From a gearbox inside a robot's hull, 26 N m at peak must reach a track sprocket outside, and the track's pull of 670 N must stay off the gears. Along the axis from the hull's middle, the gearbox has an 18 mm keyed bore from 62 to 141 mm; two ball bearings 20 × 42 × 12 occupy 146 to 158 and 186 to 198; a loose seal sleeve with a 20 mm bore follows to 212; and a keyed hub with a 20 mm bore ends at 240, held by an M8 screw and washer, with the pull acting at 227. Both keys are 6 × 6 × 20 to DIN 6885, the outer end gets wet, and 300 shafts are needed a year.

The bearings carry the pull, so the strength question lies at the outer one. There 670 N at 35 mm bends the shaft with 23 N m. On 20 mm diameter that is 30 MPa; with 17 MPa of torsion it comes to about 42 MPa combined, easy for C45.

The diameters step so that everything goes on from its own end. The tail is 18 mm for the gearbox. The bearing seats are ground to 20.01 mm for a tight fit, on either side of a 25 mm collar that spaces them. The outer end is 19.96 mm, so sleeve and hub slide on by hand. The shaft stops at 239.5 mm, half a millimetre inside the hub: the washer then clamps hub, sleeve and bearing against the collar. Both key seats are milled from the same side, in one setting. The end takes an M8 thread 15 mm deep. Zinc plating covers all but the bearing seats.

The part in OpenSCAD (millimetres):

```openscad
// Drive shaft.

$fn = 96;

LEAD_IN = 0.5;  // chamfer at a seat
SLIP = 0.04;  // play of a slip fit
GRIP = 0.01;
TRACK_X = 227;
SPROCKET_W = 92;
RECESS = 22;
WEB = 11;
SHAFT_D = 20;
SHAFT_TAIL_D = 18;
SHAFT_COLLAR_D = 25;
SHAFT_FROM = 104;
SHAFT_TAIL_TO = 143;
BEARING_W = 12;
BEARING_XS = [146, 186];
SEAL_SLEEVE_FROM = BEARING_XS[1] + BEARING_W;
HUB_TO = TRACK_X + SPROCKET_W / 2 - RECESS - WEB;
SHAFT_TO = HUB_TO - 0.5;
SHAFT_THREAD = 15;
KEY_W = 6;
KEY_L = 20;
KEY_DEPTH = 3.5;
KEY_XS = [122, 226];
KEY_SEAT_W = KEY_W - 0.02;  // P9
eps = 0.01;

// A body of revolution about z from its half section (r, z).
module turned(profile) {
    rotate_extrude() polygon(profile);
}

// A tapped hole going down from the face at z.
module blind_thread(d, depth, z) {
    translate([0, 0, z - depth]) cylinder(d = d, h = depth + eps);
}

KEY_SEATS = [
    [KEY_XS[0], SHAFT_TAIL_D / 2 - KEY_DEPTH],
    [KEY_XS[1], SHAFT_D / 2 - KEY_DEPTH]
];

module key_seat(z, floor_x) {
    translate([floor_x, 0, z])
        rotate([0, 90, 0])
            linear_extrude(height = KEY_W)
                hull()
                    for (side = [-1, 1])
                        translate([side * (KEY_L - KEY_SEAT_W) / 2, 0])
                            circle(d = KEY_SEAT_W);
}

module drive_shaft() {
    r = (SHAFT_D + GRIP) / 2;
    tail = (SHAFT_TAIL_D - SLIP) / 2;
    collar = SHAFT_COLLAR_D / 2;
    c = LEAD_IN;
    end = (SHAFT_D - SLIP) / 2;
    inner = BEARING_XS[0] + BEARING_W;
    outer = BEARING_XS[1];

    difference() {
        turned([
            [0, SHAFT_FROM], [tail - 1, SHAFT_FROM], [tail, SHAFT_FROM + 1],
            [tail, SHAFT_TAIL_TO], [r - c, SHAFT_TAIL_TO], [r, SHAFT_TAIL_TO + c],
            [r, inner], [collar, inner], [collar, outer], [r, outer],
            [r, SEAL_SLEEVE_FROM], [end, SEAL_SLEEVE_FROM + c],
            [end, SHAFT_TO - c], [end - c, SHAFT_TO], [0, SHAFT_TO]
        ]);
        for (seat = KEY_SEATS)
            key_seat(seat[0], seat[1]);
        blind_thread(8, SHAFT_THREAD, SHAFT_TO);
    }
}

drive_shaft();
```
